To balance an engine at its tail, an aircraft carries at least 6.4 kg of ballast in its nose tip, divided equally among four identical pieces, which makes twelve a year. They are stacked in pairs on the outer faces of two upright plates, 31 mm from the centreline, and each pair is held by two M6 screws 35 mm long, 135 mm behind the nose tip and 50 mm above and below the chord plane, which must still reach through 6 mm of plate and into a thread. The nose closes in towards the front: 70 mm behind the tip and 51 mm off the centreline, the skins are about 95 mm above the chord plane and 88 mm below it, and the air inside is damp and salty.

Each piece must weigh 1.6 kg and sit as far forward as the nose allows, so density decides. Mild steel is dense and cheap, and is laser-cut from plate and painted against rust.

A plate 130 × 160 × 10 mm weighs 1.62 kg after its holes and corners. Two make a stack of 20 mm, so a 35 mm screw still has 9 mm left for the thread behind the 6 mm plate. Aluminium would need nearly three times the thickness, and these screws wouldn't reach.

The height of 160 mm leaves about 8 mm to the lower skin at the front edge. Corners of 12 mm radius add a little more room there. Two 6.6 mm holes, 100 mm apart, clear the M6 screws.

CAD program (CadQuery, mm):

```python
"""Trim weight, about its own middle, which lies on the chord plane, 135 mm behind the nose tip. x aft, y up, z across the aircraft."""

import cadquery as cq

TRIM_WEIGHT = (130, 160, 10)
TRIM_SCREWS = (-50, 50)

result = (
    cq.Workplane("XY")
    .box(*TRIM_WEIGHT)
    .edges("|Z")
    .fillet(12)
    .faces(">Z")
    .workplane(origin=(0, 0, 0))
    .pushPoints([(0, z) for z in TRIM_SCREWS])
    .hole(6.6)
)
```
